A hollow steel arm houses a cylinder and running ropes, and both its open ends must be shut against dust and fingers. One design should serve both ends: two per machine, 120 a year. It should finish flush with the arm and come off for service from outside.

The opening is 132 mm wide and 172 mm high, with 4 mm corner radii. These are the nominal sizes of a cold-formed hollow section to EN 10219, 180 × 140 × 4 mm, with a weld seam inside its top or bottom wall. The arm has a 4.5 mm hole in the middle of its top wall and another in its bottom wall, 17 mm from the end.

Measured inward from the end face: at one end a spindle begins at 30 mm. At the other, a cross rod at mid-height begins at 7 mm, and two 5 mm ropes run down at 25 mm, 34 mm either side of the middle. It carries nothing but knocks. Outside, a brake disc turns 34 mm above the arm's upper hole at the spindle end, and the floor of a bracket lies 8 mm below the lower hole at the rope end.

With a rod only 7 mm behind the face at one end, the plate has to be thin and the fastening must keep to the top and bottom. I use 4 mm S235, laser-cut, with a tab folded inward at each of those edges. The rod keeps 3 mm of clearance.

The tabs end 25 mm in, 5 mm short of the spindle. They are 50 mm wide, so they pass between the ropes with 6.5 mm to spare on each side. Each has an M4 thread 17 mm from the face, under the arm's hole. Four millimetres of steel gives nearly six turns, so no nut is needed inside a closed arm. Under the disc, an angled key reaches the screw. At the rope end the bracket comes first: undo its four screws and let it down the ropes by 50 mm.

The face is 127 × 167 mm, leaving 2.5 mm a side in a nominal opening, and 2 mm over each tab. With 0.3 mm there, the cover would measure 171.4 mm over its tabs. That takes the paint, but not the section's tolerance: with 0.8% on its height and 10% on each wall, the opening may be 2.2 mm lower, or 169.8 mm. At 168 mm over the tabs the cover still has 0.9 mm a side, for the paint and a slightly hollow wall. In the highest section, M4 × 10 screws still hold by four turns. Grind the weld seam flush inside for 30 mm from each end. Then measure the height in the middle of the opening, and glue drilled steel shims on both tabs, until each is 0.3 mm short of its wall: 1.7 mm of them in a nominal opening. The screws draw up the rest, and the shims come out with the cover, so none drops among the ropes. Notches beside the tabs let them bend without tearing the face. They also leave four openings of 4 × 10 mm, which keep fingers out but would let dust in. So silicone fills them and the gap round the face once the cover is screwed on; a knife frees it for service.

CAD program (CadQuery, mm):

```python
"""End cover."""

import cadquery as cq

M4 = 4

ARM_H = 180
ARM_W, ARM_WALL = 140, 4
ROOF = ARM_H / 2 - ARM_WALL
WALL_Y = ARM_W / 2 - ARM_WALL
COVER_T, COVER_TAB, COVER_LIP, COVER_SCREW, COVER_PLAY, COVER_GAP = 4, 50, 25, 17, 2, 2.5  # the play and the gap take the tolerance of the section

COVER_TOP = ROOF - COVER_PLAY


def make_end_cover():
    """Sits flush in the end of the arm, by two tabs with shims glued on; silicone fills the notches and the gap round the face."""
    notch = 2 * COVER_T + 2
    upright = (False, True, True)

    face = (
        cq.Workplane("XY")
        .box(COVER_T, 2 * (WALL_Y - COVER_GAP), 2 * (ROOF - COVER_GAP), centered=upright)
        .edges("|X")
        .fillet(ARM_WALL)
    )
    notches = (
        cq.Workplane("YZ")
        .pushPoints([(0, -COVER_TOP), (0, COVER_TOP)])
        .rect(COVER_TAB + 2 * COVER_T, 2 * notch)
        .extrude(COVER_T)
    )

    inside = (
        cq.Workplane("XY", origin=(COVER_T, 0, 0))
        .box(COVER_LIP - COVER_T, COVER_TAB, 2 * (COVER_TOP - COVER_T), centered=upright)
        .edges("|Y and <X")
        .fillet(COVER_T)
    )
    tabs = (
        cq.Workplane("XY")
        .box(COVER_LIP, COVER_TAB, 2 * COVER_TOP, centered=upright)
        .edges("|Y and <X")
        .fillet(2 * COVER_T)
        .cut(inside)
    )

    screws = cq.Workplane("XY", origin=(COVER_SCREW, 0, 0)).circle(M4 / 2).extrude(COVER_TOP + 1, both=True)
    return face.cut(notches).union(tabs).cut(screws)


result = make_end_cover()
```
